This gear takes a servo motor's torque to a wheel of 100 teeth, module 2.5 and 20° pressure angle, 28 wide, whose axis lies 156.25 from the motor's; it runs in grease at up to 2,840 rpm, reverses all day and passes 76 N m at peak. The motor's shaft is 35 across and 79 long from the motor's face, with a 10 by 8 key 63 long and a shoulder 4 from the face; an end washer 55 across, held by a screw in the shaft's end, can clamp the gear against that shoulder. From the motor's face, the wheel's teeth lie between 50 and 78, the chamber round the gear is 80 across, and 120 are needed a year.

The centre distance leaves 2 × 156.25 / 2.5 − 100 = 25 teeth. The pitch diameter is 62.5 and the tip 67.5, which passes the 80 chamber. At 76 N m the teeth push with 76 / 0.03125 = 2.4 kN. That is light for 28 of working width, so wear decides the steel: 16MnCr5, case hardened.

The teeth are 32 wide, 2 more than the wheel at each end, so small errors in height don't matter. They are thinned by 0.12 for backlash. A 52 hub carries on to a full length of 76, from the shaft's shoulder to 1 past its end, so the washer clamps the gear and not the shaft. The hub lies under the 56.25 root circle, which lets the hob run out freely.

The keyway goes right through for broaching and leaves 4.7 of metal in the hub at its corners. The 35 bore is ground last, after hardening.

CAD program (CadQuery, mm):

```python
"""J1 pinion. z = 0 is its toothed end, 80 from the motor's face, and z runs toward the motor."""

import math
import cadquery as cq


def polar(r, angle):
    return r * math.cos(math.radians(angle)), r * math.sin(math.radians(angle))


EDGE = 0.8
MOTOR_SHAFT, MOTOR_SHAFT_LONG = 35, 79
KEY_WIDE, KEY_HIGH = 10, 8
MODULE = 2.5
PINION_TEETH = 25
BACKLASH = 0.12
PINION_WIDE = 32


def teeth(count):
    """The outline of an involute gear of 20 degrees, with a tooth on the X axis."""
    pitch = MODULE * count / 2
    base, root, tip = pitch * math.cos(math.radians(20)), pitch - 1.25 * MODULE, pitch + MODULE

    def half(r):
        lean = math.acos(min(base / r, 1))
        return math.degrees((math.pi * MODULE / 2 - BACKLASH) / (2 * pitch) + math.tan(math.radians(20)) - math.radians(20) - math.tan(lean) + lean)

    start = max(base, root)
    middle = (start + tip) / 2
    outline = cq.Workplane("XY")
    for k in range(count):
        angle = 360 * k / count
        foot = polar(root, angle - half(start))
        outline = outline.lineTo(*foot) if k else outline.moveTo(*foot)
        if start > root:
            outline = outline.lineTo(*polar(start, angle - half(start)))
        outline = (
            outline
            .threePointArc(polar(middle, angle - half(middle)), polar(tip, angle - half(tip)))
            .lineTo(*polar(tip, angle + half(tip)))
            .threePointArc(polar(middle, angle + half(middle)), polar(start, angle + half(start)))
        )
        if start > root:
            outline = outline.lineTo(*polar(root, angle + half(start)))
    return outline.close()


def lead_in_bore(d, long):
    return (
        cq.Workplane("XZ")
        .polyline([(0, 0), (d / 2 + EDGE, 0), (d / 2, EDGE), (d / 2, long - EDGE), (d / 2 + EDGE, long), (0, long)])
        .close()
        .revolve(360, (0, 0), (0, 1))
    )


PINION_LONG, PINION_HUB = MOTOR_SHAFT_LONG - 3, 52

hub = (
    cq.Workplane("XY", origin=(0, 0, PINION_WIDE - 2))
    .circle(PINION_HUB / 2)
    .extrude(PINION_LONG - PINION_WIDE + 2)
    .faces(">Z").edges().chamfer(EDGE)
)

# 3.2 deep, 0.1 less than in DIN 6885; the key still has 0.2 of room over it
keyway = cq.Workplane("XY").box(
    MOTOR_SHAFT / 2 + KEY_HIGH * 0.4, KEY_WIDE, PINION_LONG, centered=(False, True, False)
)

result = (
    teeth(PINION_TEETH)
    .extrude(PINION_WIDE)
    .union(hub)
    .cut(lead_in_bore(MOTOR_SHAFT, PINION_LONG))
    .cut(keyway)
)
```
